- Backs up a sheet that lies in line with the cylinder, and must not turn. Coordinates start on the pivot: z forward, x away from the sheet.
- 6 mm pivot pin along y; on the pin, this jaw has y = 0 to -9.55.
- A 4.49 mm key enters from -y at x = 8.1, z = -14.
- A 4 mm pin crosses the tail on x = 0 and travels from z = -22 to -9. A block 8.5 mm wide about y = 0 travels with it, up to z = -5.6.
- Floor of the yoke: z = -32.5, with 3.2 mm radii up to the side walls at y = ±9.55.
- Toothed tip: screw axis z = 21.5, y = 0; seat at x = 7.5, facing the sheet; 12.9 mm between its lips; M5 thread.
- Force: 600 N toward +x on the tip, which puts 800 N on the key.
- Oil mist, -30 to 82 °C; 1,000 a year.

The load runs from the tip, round the pivot, to the key, so I keep a deep back along that path: it lies at x = 16 from the head down to the pivot, then curves in to the tail.

Casting in 42CrMo4 gives the offset head, the hub and the thinned tail at once. Only a few places need cutting: the sides, the head's flanks, pivot bore, tip seat, thread, key hole and slot.

The arm fills its side with 9.4 mm. From z = -4.7 down, the tail is 4.7 mm thick and passes the travelling block with 0.5 mm of air. The pin's slot is 5 mm wide, 0.5 mm free on each side, because this jaw takes no force from the pin.

The tail ends at z = -29.5, 0.2 mm below the start of the radius at the yoke's floor. Its sharp outer edge clears that radius by only 0.09 mm, and usual tolerances on tail, floor and radius can together use this up, so that the jaw jams. The edge needs a 1 mm chamfer, cut along with the sides; it is not drawn yet.

The head is 12.7 mm wide, centred on the tip, and shares 6.3 mm of width with the arm. Bending there is 600 × 7.5 / (6.3 × 8.2² / 6), about 64 MPa, with some twist added by the offset.

CAD program (CadQuery, mm):

```python
"""Fixed straight jaw."""

import math
import cadquery as cq

BREAK = 0.3  # lead-ins and broken edges
M5 = 5
BODY_L = 81
COUNTERSINK = 0.3  # on the radius; the tip's thread has twice this at its mouth
STROKE = 13
PIVOT_D = 6
CAM_PIN_D = 4
PIN_PLAY = 0.05
OVERRUN = 0.6  # the slot runs on past the stroke, so that its ends never stop the pin
FIXED_SLOT_W = CAM_PIN_D + 1  # the cam pin passes the fixed jaw freely
KEY_AT = (8.1, -14)  # from the pivot: a stepped pin in the yoke wall holds the fixed jaw's tail
KEY_STEM_D = 4.5
CAM_CLOSED = 22
CAM_OPEN = CAM_CLOSED - STROKE
JAW_T, TAIL_T, JAW_PLAY = 9.4, 4.7, 0.1
JAW_IN = JAW_PLAY / 2
JAW_OUT = JAW_IN + JAW_T
TAIL_IN = JAW_OUT - TAIL_T
TAIL_R, TAIL_FRONT, TAIL_BACK = 29.5, 7, 6
TAIL_FRONT_R, TAIL_BACK_R, BLEND_R = 1.5, 5, 3
FIXED_HUB = 8.5
HUB_BOSS = 4.7
STRAIGHT_REACH, STRAIGHT_BACK = 21.5, 16
HEAD_W, HEAD_HEEL, HEAD_NOSE, ARM_END = 12.7, 8, 9, 7.5  # from the tip's screw
LIP_AT, LIP_BELOW = 6.5, 6
FIXED_NOSE_R, HEEL_R, FIXED_STEP_R = 2, 1.5, 1.5
SEAT_PAD, SEAT_RELIEF = 8, 0.3
FIXED_THROAT_R = 5.5
FIXED_SEAT = 7.5


def nearest(x, y):
    return cq.selectors.NearestToPointSelector((x, y, 0))


def on_tail(x):
    """The point at x on the round end of a jaw's tail."""
    return (x, -math.sqrt(TAIL_R**2 - x**2))


def on_hub(x, hub):
    return (x, -math.sqrt(hub**2 - x**2))


def straight_outline(hub, throat_r):
    """A straight jaw without its head, its back toward +x."""
    end = STRAIGHT_REACH - ARM_END
    back, front, neck = on_tail(TAIL_BACK), on_tail(-TAIL_FRONT), on_hub(-TAIL_FRONT, hub)
    diagonal = throat_r * math.sqrt(0.5)
    wire = (
        cq.Workplane("XY")
        .moveTo(STRAIGHT_BACK, end)
        .lineTo(STRAIGHT_BACK, 0)
        .tangentArcPoint(back, relative=False)
        .threePointArc((0, -TAIL_R), front)
        .lineTo(*neck)
        .threePointArc((-hub, 0), (0, hub))
        .threePointArc((diagonal, end - diagonal), (throat_r, end))
        .close()
        .val()
    )
    outline = cq.Sketch().face(wire)
    for corner, radius in ((back, TAIL_BACK_R), (front, TAIL_FRONT_R), (neck, BLEND_R)):
        outline = outline.vertices(nearest(*corner)).fillet(radius).reset()
    return outline


def head_outline(back, seat, nose_r):
    """A jaw's head in its tip's frame: the seat between two reliefs, and the lip at its nose."""
    pad, relief = SEAT_PAD / 2, -seat - SEAT_RELIEF
    points = [
        (-HEAD_HEEL, -back),
        (HEAD_NOSE, -back),
        (HEAD_NOSE, -LIP_BELOW),
        (LIP_AT, -LIP_BELOW),
        (LIP_AT, relief),
        (pad, relief),
        (pad, -seat),
        (-pad, -seat),
        (-pad, relief),
        (-HEAD_HEEL, relief),
        (-HEAD_HEEL, -back),
    ]
    return (
        cq.Sketch()
        .polygon(points)
        .vertices(nearest(HEAD_NOSE, -back))
        .fillet(nose_r)
        .reset()
        .vertices(nearest(HEAD_NOSE, -LIP_BELOW))
        .fillet(2 * BREAK)
        .reset()
    )


def head_plane(y):
    """The tip's frame at y: its x runs along +z, its y along -x."""
    return cq.Plane(origin=(0, y, STRAIGHT_REACH), xDir=(0, 0, 1), normal=(0, -1, 0))


# Where a jaw has half its thickness, so that its tail passes the travelling block.
step = (
    cq.Workplane("XY")
    .box(2 * BODY_L, JAW_T, 2 * BODY_L, centered=(True, False, False))
    .translate((0, -TAIL_IN, -HUB_BOSS - 2 * BODY_L))
    .faces("<Y")
    .edges(">Z")
    .fillet(FIXED_STEP_R)
)

head = (
    cq.Workplane(head_plane(0))
    .placeSketch(head_outline(STRAIGHT_BACK, FIXED_SEAT, FIXED_NOSE_R))
    .extrude(HEAD_W / 2, both=True)
)

# What rounds a head's heel, where it overhangs the arm.
heel_x, heel_y = HEEL_R - HEAD_HEEL, HEEL_R - STRAIGHT_BACK
heel_mid = HEEL_R * math.sqrt(0.5)
heel_corner = (
    cq.Workplane(head_plane(-JAW_IN))
    .moveTo(-HEAD_HEEL, -STRAIGHT_BACK)
    .lineTo(heel_x, -STRAIGHT_BACK)
    .threePointArc((heel_x - heel_mid, heel_y - heel_mid), (-HEAD_HEEL, heel_y))
    .close()
    .extrude(-HEAD_W)
)

slot_top, slot_bottom = OVERRUN - CAM_OPEN, -CAM_CLOSED - OVERRUN
slot = (
    cq.Workplane("XZ")
    .center(0, (slot_top + slot_bottom) / 2)
    .slot2D(slot_top - slot_bottom + FIXED_SLOT_W, FIXED_SLOT_W, 90)
    .extrude(2 * JAW_T, both=True)
)

jaw = (
    cq.Workplane("XZ", origin=(0, -JAW_IN, 0))
    .placeSketch(straight_outline(FIXED_HUB, FIXED_THROAT_R))
    .extrude(JAW_T)
    .cut(step)
    .union(head)
    .cut(heel_corner)
    .cut(slot)
)

pivot_d = PIVOT_D + PIN_PLAY
result = (
    jaw
    # pivot, countersunk on both faces, and key
    .copyWorkplane(cq.Workplane("XZ", origin=(0, -JAW_OUT, 0)))
    .pushPoints([(0, 0)])
    .cskHole(pivot_d, pivot_d + 2 * BREAK, 90)
    .pushPoints([KEY_AT])
    .cskHole(KEY_STEM_D, KEY_STEM_D + 2 * BREAK, 90)
    .copyWorkplane(cq.Workplane("ZX", origin=(0, -JAW_IN, 0)))
    .pushPoints([(0, 0)])
    .cskHole(pivot_d, pivot_d + 2 * BREAK, 90)
    # the tip's screw
    .copyWorkplane(cq.Workplane("YZ", origin=(STRAIGHT_BACK, 0, STRAIGHT_REACH)))
    .pushPoints([(0, 0)])
    .cskHole(M5, M5 + 4 * COUNTERSINK, 90)
)
```
